On the rear half of a tree-climbing robot's cage, this part carries two wheel units, the battery tray and a junction box. Positions are radius and bearing from the cage's axis.

- Six clamps below, 14 mm wide, with M4 threads at radii 254 and 269: 18.5°, 72.5°, 103°, 138.5°, 165°, 340.5°. Their bodies rise outside radius 280.
- Two hangers below, centred at radius 264, 2° and 122°: four M5 threads each, 28 mm radially by 38 across. Each brings up to 850 N, the first toward 56° and the second toward 176°, and 181 N m about its own axis.
- Three M5 tray pillars above: 265 at 25.4°, 275 at 43°, 269 at 68.9°.
- Junction box above, two M4 screws: 270 at 173.2° and 178.8°.
- Tyres sweep circles of 88 mm radius, centred at radius 168, 56° and 176°.
- Stay inside radius 293, from 333° through 0° to 184°.
- 20 a year, outdoors.

Everything bolts to one level, so a flat plate will do: 6 mm 6061-T6, laser cut. It runs from radius 241 to 289 and from 336° round to 181°.

Thickness follows from the screws. An M5 countersink is 2.85 mm deep, which leaves 3.15 mm under it at the hangers, and the junction box's M4 threads get 6 mm of length. Tray and clamps have plain clearance holes.

Six notches, 15 mm wide and cut in to radius 279, let the clamp bodies through. Arcs of 90 mm radius clear both tyres by 2 mm. Eight curved slots, 20 mm wide on radius 272, take out weight between the fixings.

The plate has the least metal across it at 56°, where tyre arc and slot lie side by side. Only 4 mm is left inside the slot and 7 mm outside it, so this is where I would look first for cracks. The thinnest single wall is at 165°, though: 2.4 mm between the clamp's hole at radius 254 and the arc for the tyre at 176°. I would look there next.

The part in build123d (millimetres):

```python
"""Rear ring."""

import math
from build123d import *

CLEAR = {3: 3.4, 4: 4.5, 5: 5.5, 6: 6.6}
HOOP_R = 304
RING_IN = 241
RING_OUT = 289
RING_T = 6
RING_SLOT_R, RING_SLOT_W, RING_RELIEF_R = 272, 20, 258
REAR_RING = (336, 541)
REAR_SLOTS = ((344, 354.5), (369, 375.5), (388.5, 400), (406, 425.5), (436, 459.5), (466.5, 474.5), (489, 495.5), (502, 521.5))
REAR_CLAMPS = (340.5, 18.5, 72.5, 103, 138.5, 165)
CLAMP_T = 14
CLAMP_HALF = 21
CLAMP_TAIL_SCREWS = (254, 269)
CLAMP_CORNER = 3.2
MODULES = {"front": 296, "left": 176, "right": 56}
HANGER_R = 264
HANGER_AT = -54
HANGER_BOLTS = [(x, y) for x in (-14, 14) for y in (-19, 19)]
JUNCTION_AT = 176
JUNCTION_SCREWS = ((270, -13), (270, 13))
TRAY_AT = MODULES["right"]
TRAY_BOLTS = ((228, -135), (268, -62), (262, 60))
X, Y, Z = Vector(1, 0, 0), Vector(0, 1, 0), Vector(0, 0, 1)
DOWN = (Align.CENTER, Align.CENTER, Align.MAX)


def at(x=0, y=0, z=0, axis=Z, side=None):
    """A place whose own z lies along axis, and whose own x along side."""
    return Location(Plane((x, y, z), x_dir=side or (Y if abs(axis.X) > 0.9 else X), z_dir=axis))


def polar(r, angle):
    return r * math.cos(math.radians(angle)), r * math.sin(math.radians(angle))


def swung(point, angle):
    return polar(math.hypot(*point), math.degrees(math.atan2(point[1], point[0])) + angle)


def hole(d, depth, lead_in=0):
    Cylinder(d / 2, depth, align=DOWN, mode=Mode.SUBTRACT)
    if lead_in:
        Cone(d / 2, d / 2 + lead_in, lead_in, align=DOWN, mode=Mode.SUBTRACT)


def countersunk(d, depth):
    """For an ISO 10642 head."""
    hole(CLEAR[d], depth, 1.12 * d - CLEAR[d] / 2)


span = REAR_RING
slots = REAR_SLOTS
clamps = REAR_CLAMPS
modules = [MODULES["left"], MODULES["right"]]
plain = [swung(p, TRAY_AT) for p in TRAY_BOLTS]
threads = [swung(p, JUNCTION_AT) for p in JUNCTION_SCREWS]
sunk_below = ()

start, end = span
with BuildPart() as ring:
    with BuildSketch() as plan:
        with BuildLine():
            CenterArc((0, 0), RING_IN, start, end - start)
            CenterArc((0, 0), RING_OUT, start, end - start)
            for angle in span:
                Line(polar(RING_IN, angle), polar(RING_OUT, angle))
        make_face()
        for angle in modules:  # room for the upper tyre
            with Locations(polar(RING_RELIEF_R - 90, angle)):
                Circle(90, mode=Mode.SUBTRACT)
        for angle in clamps:
            with Locations(Location(polar(HOOP_R, angle), angle)):
                Rectangle(2 * (CLAMP_HALF + CLAMP_CORNER) + 1, CLAMP_T + 1, mode=Mode.SUBTRACT)
        fillet([v for v in plan.vertices() if math.hypot(v.X, v.Y) > RING_OUT - 0.1 or math.hypot(v.X, v.Y) < RING_IN + 0.1], 2)
        round_end = math.degrees(RING_SLOT_W / 2 / RING_SLOT_R)
        for a, b in slots:
            SlotArc(Edge.make_circle(RING_SLOT_R, start_angle=a + round_end, end_angle=b - round_end), RING_SLOT_W, mode=Mode.SUBTRACT)
    extrude(amount=RING_T)
    with Locations((0, 0, RING_T)):
        with Locations(*[polar(r, angle) for angle in clamps for r in CLAMP_TAIL_SCREWS]):
            hole(CLEAR[4], RING_T)
        with Locations(*[swung((HANGER_R + x, y), angle + HANGER_AT) for angle in modules for x, y in HANGER_BOLTS]):
            countersunk(5, RING_T)
        with Locations(*plain):
            hole(CLEAR[5], RING_T)
        for point in threads:
            with Locations(point):
                hole(4, RING_T)
    for point in sunk_below:
        with Locations(at(*point, 0, -Z)):
            countersunk(5, RING_T)

result = ring.part
```
